Body of a SCARA's outer arm, 500 yearly, indoors. Datum: elbow axis at the underside; quill axis x=-400.

- Elbow: reducer Ø142 h7 rests at z=3, twelve M5 on Ø132 from 15°; Ø110 output passes down. Inner arm's top z=-15; catch its Ø21 stop screw (radius 111, top z=-2) near ±161°. 3 mm zero key at (0,-73).
- Quill: Ø66 nut, flange at z=14, six M5 on Ø75 from 30°. Nose below, at z=-13: Ø66 spigot, M4 at radius 40, 0/125/235°.
- M5 supports: z=76.5 (-91.5,-62)(-91.5,-22)(-175.5,-42); z=108.5 (-91,22)(-91,62)(-175,42); z=53 (-223,20)(-240,60)(-274,61); z=84 (-400,±60)(-355,±64), Ø5 dowels (-341,±64).
- Belt-tension abutments, facing +x: (-91.5,-22), (-91,62), (-311,28) to z=70.
- M4, z=65: (±42,±72)(85,0). Hood, 3 mm wall, on the rim, z=65, M4 screws (-450,±37).
- Ø104 pulley with belt round the quill, z=17-50; the belt runs to (-258,28). Two belts above it: quill to (-133.5,-42), z=52-68; (-133,42) to a pulley at (-258,28), Ø97 with belt, z=91-107, close inside the hood.

Loads: 190 N m elbow, 80 N m quill.

Some twenty supports at different heights have to hold their places relative to two bores. Milled from solid, that takes a block of 576 x 194 x 121.5 mm, about 37 kg. I cast it in A356 instead and machine the seats, bores and threads.

The shape is an open tub with an 8 mm floor and 7 mm walls, ribbed inside. It is rounded to 97 mm radius at the elbow and 79 mm at the quill. The supports are 16 mm posts with 1.5° of draft, and those nearest the wall are joined to it by webs.

The elbow bore is 142.02 mm, which centres the reducer. The dowel holes are reamed in the set-up that bores the nut's seat, so that both quill nuts line up. Posts near the pulley are milled back to a 109 mm circle. A lug under the elbow catches the stop screw.

Thick posts far from a riser may hold voids, so the first casting should be X-rayed.

CAD program (FreeCAD, mm):

```python
"""Frame."""

import math

import FreeCAD as App
import Part
from FreeCAD import Vector

OUTER_LENGTH = 400
CAST_FILLET = 3
FRAME_H = 65
ELBOW_R = 97
TIP_R = 79
FRAME_EDGE = 13
FRAME_DRAFT = 1.5
FRAME_WALL, FRAME_FLOOR, RIB_T, POST_D = 7, 8, 6, 16
RIB_TOP, LOW_RIB_TOP, RIB_X = 22, 13, (-130, -205, -320)  # the ribs are low under the Ø104 pulley's belt
HUB_R, HUB_H, HUB_BORE, BLEND_R = 73, 13, 112, 8
LUG_R, LUG_H, LUG_HALF_ANGLE = 117, 12, 13.5
J2_SHELF, J2_BOSS_R, J2_BOSS_TOP, NUT_BOSS_R, NUT_BOSS_TOP = 3, 79, 34, 46, 14
QUILL_X = -OUTER_LENGTH
NOSE_D = (92, 54)
HOOD_WALL = 3
RIM_LIP_X, RIM_LIP_SET, RIM_LIP_H, RIM_LIP_LEAD = (-300, -70), HOOD_WALL + 0.5, 2.5, 0.5  # on the frame's rim, set back by the hood's wall and its play
REDUCER_D = 142
REDUCER_PCD = 132
H7_MIDDLE = 0.02  # the reducers come with h7 pilots, so their seats are cut to the middle of H7
HOUSING_D = REDUCER_D + H7_MIDDLE
J3_MOTOR, J4_MOTOR, IDLER = (-133.5, -42), (-133, 42), (-258, 28)
J3_POST_Z = 76.5
J4_POST_Z = 108.5
IDLER_POST_Z = 53
MOUNT_POST_Z = 84
PLATE_SLOTS = [(42, -20), (42, 20), (-42, 0)]
IDLER_SLOTS = [(35, -8), (18, 32), (-16, 33)]
JACK_POST = (IDLER[0] - 53, IDLER[1])
JACK_POST_Z = 70
MOUNT_FEET, MOUNT_PINS = [(0, -60), (0, 60), (45, -64), (45, 64)], [(59, -64), (59, 64)]
BELT_ROOM_D = 109  # milled out of the posts round the spline nut's pulley
NUT_D = 66
NUT_PCD = 75
LEG_FEET, HOOD_POSTS, EARTH_POST = [(x, y) for y in (-72, 72) for x in (-42, 42)], [(-450, -37), (-450, 37)], (85, 0)
PITCH = {3: 0.5, 4: 0.7, 5: 0.8, 6: 1.0, 10: 1.5, 14: 2.0}


def tan(degrees):
    return math.tan(math.radians(degrees))


def polar(r, degrees):
    return r * math.cos(math.radians(degrees)), r * math.sin(math.radians(degrees))


def circle_of(pcd, count, start=0.0):
    return [polar(pcd / 2, start + 360 * k / count) for k in range(count)]


def shifted(points, by):
    return [(x + by[0], y + by[1]) for x, y in points]


def mirrored(corners):
    """The other half of a symmetric outline."""
    return [(-p[0], *p[1:]) for p in corners[::-1]]


class Holes:
    """A pattern of holes that enter a face. Threads are plain; a blind thread is drilled three pitches deeper, a blind reamed hole 1.5."""

    def __init__(self, z, at, d, depth, tapped=False, blind=False, counterbore=None, reamed=False, core=None, from_below=False):
        self.z = z
        self.at = at
        self.d = d
        self.depth = depth
        self.tapped = tapped
        self.blind = blind
        self.counterbore = counterbore
        self.reamed = reamed
        self.core = core  # a blind thread's core hole runs on to this depth
        self.way = Vector(0, 0, 1 if from_below else -1)

    def steps(self):
        steps = [(self.d, self.depth)] + [self.counterbore] * bool(self.counterbore)
        if self.tapped and self.blind:
            steps.append((self.d - PITCH[self.d], self.core or self.depth + 3 * PITCH[self.d]))
        if self.reamed and self.blind:
            steps.append((self.d - 0.2, self.depth + 1.5))
        return steps


def drill(part, *patterns):
    for holes in patterns:
        for d, depth in holes.steps():
            length = depth + (0.5 if holes.blind or depth < holes.depth else 1)
            part = part.cut([Part.makeCylinder(d / 2, length, Vector(x, y, holes.z) - holes.way * 0.5, holes.way) for x, y in holes.at])
    return part


def outline(points, across=Vector(1, 0, 0), origin=Vector(0, 0, 0)):
    """An upright face through corners (across, z) or (across, z, radius); the last corner is sharp."""
    corners = [origin + across * p[0] + Vector(0, 0, p[1]) for p in points]
    edges = []
    last = corners[-1]
    for k, p in enumerate(points):
        corner = corners[k]
        if len(p) == 3:
            radius = p[2]
            back = (corners[k - 1] - corner).normalize()
            ahead = (corners[k + 1] - corner).normalize()
            half = back.getAngle(ahead) / 2
            start = corner + back * (radius / math.tan(half))
            middle = corner + (back + ahead).normalize() * (radius / math.sin(half) - radius)
            end = corner + ahead * (radius / math.tan(half))
            edges.append(Part.LineSegment(last, start).toShape())
            edges.append(Part.Arc(start, middle, end).toShape())
            last = end
        else:
            edges.append(Part.LineSegment(last, corner).toShape())
            last = corner
    return Part.Face(Part.Wire(edges))


def turn(profile):
    """Revolves a profile of (radius, z) about Z."""
    return outline(profile).revolve(Vector(0, 0, 0), Vector(0, 0, 1), 360)


def disc(d, z0, z1, at=(0, 0)):
    return Part.makeCylinder(d / 2, z1 - z0, Vector(*at, z0))


def brick(xs, ys, zs):
    return Part.makeBox(xs[1] - xs[0], ys[1] - ys[0], zs[1] - zs[0], Vector(xs[0], ys[0], zs[0]))


def lead_in(d, z, way, size=0.5, at=(0, 0)):
    """Chamfers the mouth of a bore of diameter d that opens at z, upward (way 1) or downward (-1)."""
    return Part.makeCone(d / 2 + size, d / 2 - size, 2 * size, Vector(*at, z), Vector(0, 0, -way))


def wrap(circles, z):
    """The outline of a string drawn anticlockwise round circles (x, y, radius)."""
    pairs = list(zip(circles, circles[1:] + circles[:1]))
    normals = [math.degrees(math.atan2(b[1] - a[1], b[0] - a[0]) - math.acos((a[2] - b[2]) / math.dist(a[:2], b[:2]))) for a, b in pairs]
    on = lambda circle, angle: Vector(*shifted([polar(circle[2], angle)], circle)[0], z)
    edges = []
    for (a, b), before, after in zip(pairs, normals[-1:] + normals, normals):
        edges.append(Part.Arc(on(a, before), on(a, before + (after - before) % 360 / 2), on(a, after)).toShape())
        edges.append(Part.LineSegment(on(a, after), on(b, after)).toShape())
    return Part.Wire(edges)


def sector(r0, r1, half_angle, middle, corner, z):
    def rounding(r, side, way):
        """The corner at radius r, from the straight side to the arc; way is 1 outside and -1 inside."""
        c = r - way * corner
        lean = math.degrees(math.asin(corner / c))
        centre = polar(c, middle + side * (half_angle - lean))
        bulge = polar(corner, middle + side * (half_angle + 90 - 45 * way - lean / 2))
        return [
            Vector(*polar(math.sqrt(c ** 2 - corner ** 2), middle + side * half_angle), z),
            Vector(centre[0] + bulge[0], centre[1] + bulge[1], z),
            Vector(*polar(r, middle + side * (half_angle - lean)), z),
        ]

    outer0, outer1 = rounding(r1, -1, 1), rounding(r1, 1, 1)
    inner0, inner1 = rounding(r0, -1, -1), rounding(r0, 1, -1)
    curves = [
        Part.Arc(*outer0),
        Part.Arc(outer0[2], Vector(*polar(r1, middle), z), outer1[2]),
        Part.Arc(*outer1[::-1]),
        Part.LineSegment(outer1[0], inner1[0]),
        Part.Arc(*inner1),
        Part.Arc(inner1[2], Vector(*polar(r0, middle), z), inner0[2]),
        Part.Arc(*inner0[::-1]),
        Part.LineSegment(inner0[0], outer0[0]),
    ]
    return Part.Wire([c.toShape() for c in curves])


RING_BOLTS = circle_of(REDUCER_PCD, 12, 15)
MARK_W = 3
HUB_MARK = (HUB_R - 3, HUB_R + 3, 4)


def zero_mark(mark, z0):
    r0, r1, depth = mark
    slot = wrap([(0, -r0 - MARK_W / 2, MARK_W / 2), (0, -r1 + MARK_W / 2, MARK_W / 2)], z0)
    return Part.Face(slot).extrude(Vector(0, 0, depth))


QUILL_AT = (QUILL_X, 0)
NUT_BOLTS = circle_of(NUT_PCD, 6, 30)
NOSE_BOLTS = [polar(40, angle) for angle in (0, 125, 235)]  # uneven, so that the nose fits one way only
J2_SHELF_TAPS = Holes(J2_SHELF, RING_BOLTS, 5, J2_SHELF + HUB_H, tapped=True)
SPLINE_TAPS = Holes(NUT_BOSS_TOP, shifted(NUT_BOLTS, QUILL_AT), 5, NUT_BOSS_TOP, tapped=True, blind=True, core=NUT_BOSS_TOP + HUB_H + 1)
NOSE_TAPS = Holes(-HUB_H, shifted(NOSE_BOLTS, QUILL_AT), 4, 11, tapped=True, blind=True, from_below=True)
J3_TAPS = Holes(J3_POST_Z, shifted(PLATE_SLOTS, J3_MOTOR), 5, 14, tapped=True, blind=True)
J4_TAPS = Holes(J4_POST_Z, shifted(PLATE_SLOTS, J4_MOTOR), 5, 14, tapped=True, blind=True)
IDLER_TAPS = Holes(IDLER_POST_Z, shifted(IDLER_SLOTS, IDLER), 5, 14, tapped=True, blind=True)
MOUNT_TAPS = Holes(MOUNT_POST_Z, shifted(MOUNT_FEET, QUILL_AT), 5, 14, tapped=True, blind=True)
MOUNT_DOWELS = Holes(MOUNT_POST_Z, shifted(MOUNT_PINS, QUILL_AT), 5, 9, blind=True, reamed=True)
LEG_TAPS = Holes(FRAME_H, LEG_FEET, 4, 11, tapped=True, blind=True)
ARM_EARTH_TAP = Holes(FRAME_H, [EARTH_POST], 4, 11, tapped=True, blind=True)
HOOD_HOLES = Holes(0, HOOD_POSTS, 4.5, FRAME_H, counterbore=(8, 37), from_below=True)
POSTS = [(holes.at, holes.z) for holes in (J3_TAPS, J4_TAPS, IDLER_TAPS, MOUNT_TAPS, MOUNT_DOWELS, LEG_TAPS, ARM_EARTH_TAP)]
POSTS += [(HOOD_POSTS, FRAME_H), ([JACK_POST], JACK_POST_Z)]
TENSION_POSTS = [(*J3_TAPS.at[1], J3_POST_Z), (*J4_TAPS.at[1], J4_POST_Z), (*JACK_POST, JACK_POST_Z)]
TENSION_FLAT, TENSION_FLAT_H = 6.5, 20  # from a post's axis to the flat that a tension screw bears on


def plan(z, elbow_in, tip_in):
    return wrap([(0, 0, ELBOW_R - elbow_in), (QUILL_X, 0, TIP_R - tip_in)], z)


def tub(floor, rim, wall):
    """The frame's outside (wall 0), or what lies a wall inside it."""
    body = Part.makeLoft([plan(z, *2 * [wall + (FRAME_H - z) * tan(FRAME_DRAFT)]) for z in (floor, rim)], True, True)
    return body.makeFillet(FRAME_EDGE - wall, [e for e in body.Edges if e.CenterOfMass.z < floor + 0.01])


def footed(half, z, draft):
    """The flank of a rib or boss that stands on the frame's floor, from its toe up."""
    foot = half + (z - FRAME_FLOOR) * tan(draft)
    return [(foot + CAST_FILLET + 0.5, FRAME_FLOOR - 1), (foot + CAST_FILLET + 0.5, FRAME_FLOOR), (foot, FRAME_FLOOR, CAST_FILLET), (half, z)]


def rib(z):
    flank = footed(RIB_T / 2, z, 3)
    return flank + mirrored(flank)


def frame_casting():
    """The frame before it is bored and drilled."""
    frame = tub(0, FRAME_H, 0).cut(tub(FRAME_FLOOR, FRAME_H + 1, FRAME_WALL))

    # ribs, bosses and the webs that join posts to the wall
    inside = []
    for x, z in zip(RIB_X, (RIB_TOP, RIB_TOP, LOW_RIB_TOP)):
        inside.append(outline(rib(z), origin=Vector(x, -ELBOW_R, 0)).extrude(Vector(0, 2 * ELBOW_R, 0)))
    for x0, x1, z in ((QUILL_X + 56, RIB_X[1], LOW_RIB_TOP), (RIB_X[1], 4 - J2_BOSS_R, RIB_TOP)):
        inside.append(outline(rib(z), Vector(0, 1, 0), Vector(x0, 0, 0)).extrude(Vector(x1 - x0, 0, 0)))
    bosses = [([(0, 0)], J2_BOSS_R, J2_BOSS_TOP), ([QUILL_AT], NUT_BOSS_R, NUT_BOSS_TOP)]
    for places, r, z in bosses + [(at, POST_D / 2, height) for at, height in POSTS]:
        boss = turn([(0, FRAME_FLOOR - 1), *footed(r, z, FRAME_DRAFT), (0, z)])
        inside += [boss.translated(Vector(x, y, 0)) for x, y in places]
    for x, y in LEG_FEET + MOUNT_TAPS.at + MOUNT_DOWELS.at + HOOD_POSTS + [EARTH_POST]:
        out = Vector(x - min(max(x, QUILL_X), 0), y, 0).normalize() * 24
        inside.append(Part.makeLoft([wrap([(x, y, POST_D / 2 - 1 + grow), (x + out.x, y + out.y, POST_D / 2 + 5 + grow)], z) for z, grow in ((0, 1.8), (FRAME_H - 4, 0))], True, True))
    innards = inside[0]
    for piece in inside[1:]:
        innards = innards.fuse(piece)
    innards = innards.removeSplitter().common(tub(FRAME_FLOOR - 2, J4_POST_Z + 10, FRAME_WALL - 3))
    frame = frame.fuse(innards).removeSplitter()

    for at, r in (((0, 0), HUB_R), (QUILL_AT, NOSE_D[0] / 2)):
        boss = turn([(0, -HUB_H), (r - 0.2, -HUB_H), (r + 0.3, 0, BLEND_R), (r + BLEND_R + 0.5, 0), (r + BLEND_R + 0.5, 2), (0, 2)])
        frame = frame.fuse(boss.translated(Vector(*at, 0))).removeSplitter()
    lug = Part.makeLoft([sector(HUB_R - 8, LUG_R + grow, LUG_HALF_ANGLE + grow / 1.5, 180, 2, z) for z, grow in ((-LUG_H, 0), (1, 0.5))], True, True)
    return frame.fuse(lug).removeSplitter()


def rim_lips():
    """Stand on both flanks of the rim, just inside the hood, and keep its skirt off the belts when a hand pushes it"""
    lips = Part.Face(plan(FRAME_H, RIM_LIP_SET, RIM_LIP_SET)).extrude(Vector(0, 0, RIM_LIP_H))
    lips = lips.makeChamfer(RIM_LIP_LEAD, [e for e in lips.Edges if e.CenterOfMass.z > FRAME_H + RIM_LIP_H - 0.01])
    lips = lips.cut(tub(FRAME_FLOOR, FRAME_H + RIM_LIP_H + 1, FRAME_WALL))
    return lips.common(brick(RIM_LIP_X, (-ELBOW_R, ELBOW_R), (FRAME_H, FRAME_H + RIM_LIP_H)))


frame = frame_casting()
frame = frame.fuse(rim_lips()).removeSplitter()
frame = frame.cut(disc(HUB_BORE, -HUB_H, J2_SHELF))
frame = frame.cut(disc(HOUSING_D, J2_SHELF, J2_BOSS_TOP))
frame = frame.cut(lead_in(HOUSING_D, J2_BOSS_TOP, 1))
frame = frame.cut(disc(NUT_D, -HUB_H, NUT_BOSS_TOP, QUILL_AT))
frame = frame.cut(lead_in(NUT_D, NUT_BOSS_TOP, 1, at=QUILL_AT))
frame = frame.cut(lead_in(NUT_D, -HUB_H, -1, at=QUILL_AT))
frame = frame.cut(disc(BELT_ROOM_D, NUT_BOSS_TOP, MOUNT_POST_Z, QUILL_AT))
for x, y, z in TENSION_POSTS:
    frame = frame.cut(brick((x + TENSION_FLAT, x + 12), (y - 12, y + 12), (z - TENSION_FLAT_H, z)))
frame = frame.cut(zero_mark(HUB_MARK, -HUB_H))
frame = drill(frame, J2_SHELF_TAPS, SPLINE_TAPS, NOSE_TAPS, J3_TAPS, J4_TAPS, IDLER_TAPS, MOUNT_TAPS, MOUNT_DOWELS, LEG_TAPS, ARM_EARTH_TAP, HOOD_HOLES)

result = frame.removeSplitter()
Part.show(result)
```
